- Carries a small steel shelf, with a gear shifter clamped to it, out from an upright post on a driving simulator.
- Datum: the post's axis and its top end. The post is 30 mm square.
- The arm lies level on the post and points back and outward, 35° from the rig's length. The shelf's near edge crosses it about 100 mm from the axis.
- The shelf's flat underside lies 30 mm above the post's top.
- The shifter's clamp reaches under the shelf, from 299 mm along the arm.
- The knob takes 150 N forward, 205 mm above the arm's middle and 216 mm outboard of the post, or 90 N sideways, 386 mm behind the post.
- Its ends are near the driver's leg. Yearly number: five.

The 30 mm between post and shelf sets the height, and a 30 mm square tube also matches the post's width. It gives the shelf a flat top to be welded to.

A forward push bends the arm sideways with 150 x 0.216 = 32 N m and tips it with 150 x 0.205 = 31 N m. A 2 mm wall with rounded corners gives about 1,870 mm³ each way, so even with both taken as full bending the corner sees at most 34 MPa. S235 is ample, and a thicker wall would only add weight.

The tube is sawn square at both ends, 292 mm long. It starts 22 mm on the far side of the post's axis, just past the post's corner, so that it crosses the whole post. It ends at 270 mm: that supports about 170 mm of the shelf and stays 29 mm short of the shifter's clamp. The ends are left open, to take standard plastic plugs that cover the cut edges near the leg.

CAD program (CadQuery, mm):

```python
"""Shelf arm. x runs out along the arm from the post's axis; z = 0 is the tube's middle, 15 mm above the post's top."""

import cadquery as cq

WALL = 2
ARM_W = 30
SHELF_ARM_FROM = -22
SHELF_ARM_TO = 270


def box_bar(w, h, r, start, end):
    return (
        cq.Workplane("YZ")
        .workplane(offset=start)
        .rect(w, h)
        .extrude(end - start)
        .edges("|X")
        .fillet(r)
    )


def box_tube(w, h, start, end, wall=WALL):
    """A tube along x, w wide and h high."""
    outer = box_bar(w, h, wall + 1, start, end)
    inner = box_bar(w - 2 * wall, h - 2 * wall, 1, start, end)
    return outer.cut(inner)


def make_shelf_arm():
    return box_tube(ARM_W, ARM_W, SHELF_ARM_FROM, SHELF_ARM_TO)


result = make_shelf_arm()
```
